At the front of a tracked mower, a guard has to fend off branches and rails before they reach lamps, frame and track tops.

- Bolt to the frame's flat front face, which ends 292 mm each side of centre. Four tapped M10 bosses lie on one level line at 209 and 252 mm each side.
- Cover the tracks, whose outer edges are 455 mm from centre, and turn rearward at the ends so that obstacles slide off.
- Stay within 1,050 mm overall width.
- Clear the tracks, which pass 75 mm below the line of bolts, and lamp covers that start 20.3 mm above it.
- Take 930 N rearward at any point, including the tips.
- Be replaceable after a crash, and live outdoors.

400 a year.

The tip sets the strength. It lies 175 mm beyond the straight part that rests on the frame, so 930 N makes 163 N m there. A 40 × 20 × 2 mm box tube in S235, with its 40 mm side upright, sees about 120 MPa, half its yield.

The 40 mm height also just fits under the lamp covers. The middle 580 mm is straight and lies flat on the frame. Each end is then rolled through 61 degrees at a 190 mm radius. The outer wall stretches by about 5%, which mild steel accepts. The guard comes out 930 mm wide and covers both tracks.

Four 11 mm holes pass through for the bolts. In the rear wall they open to 15.5 mm, to take crush sleeves that bear on the inside of the front wall. Without sleeves, tightening an M10 bolt would flatten the 2 mm tube.

The model, in build123d:

```python
"""Bumper. About the middle of its straight."""

from build123d import *

CLEAR = {3: 3.4, 4: 4.5, 5: 5.5, 6: 6.6, 8: 9, 10: 11}  # ISO 273 medium
TUBE_R = 4
BUMPER_H = 40
BUMPER_W = 20
BUMPER_WALL = 2
BUMPER_STRAIGHT, BUMPER_R, BUMPER_ANGLE, BUMPER_BOLT_X = 290, 190, 61, (-252, -209, 209, 252)
CRUSH_HOLE = 15.5


def drill(d, way, depth, *places):
    """Cuts holes in the open part, from each place along one way."""
    add([Solid.make_cylinder(d / 2, depth, Plane(p, z_dir=way)) for p in places], mode=Mode.SUBTRACT)


CUT_AWAY = Mode.SUBTRACT
Y = Vector(0, 1, 0)


def tube_section(w, h, wall, r):
    with BuildSketch() as section:
        RectangleRounded(w, h, r)
        RectangleRounded(w - 2 * wall, h - 2 * wall, r - wall, mode=CUT_AWAY)
    return section.sketch


with BuildPart() as bumper:
    with BuildLine() as path:
        Line((-BUMPER_STRAIGHT, 0), (BUMPER_STRAIGHT, 0))
        CenterArc((BUMPER_STRAIGHT, BUMPER_R), BUMPER_R, -90, BUMPER_ANGLE)
        CenterArc((-BUMPER_STRAIGHT, BUMPER_R), BUMPER_R, -90, -BUMPER_ANGLE)
    sweep(Plane.YZ * tube_section(BUMPER_W, BUMPER_H, BUMPER_WALL, TUBE_R), path.wire())
    drill(CLEAR[10], Y, BUMPER_W, *[(x, -BUMPER_W / 2, 0) for x in BUMPER_BOLT_X])
    drill(CRUSH_HOLE, -Y, BUMPER_WALL, *[(x, BUMPER_W / 2, 0) for x in BUMPER_BOLT_X])

result = bumper.part
```
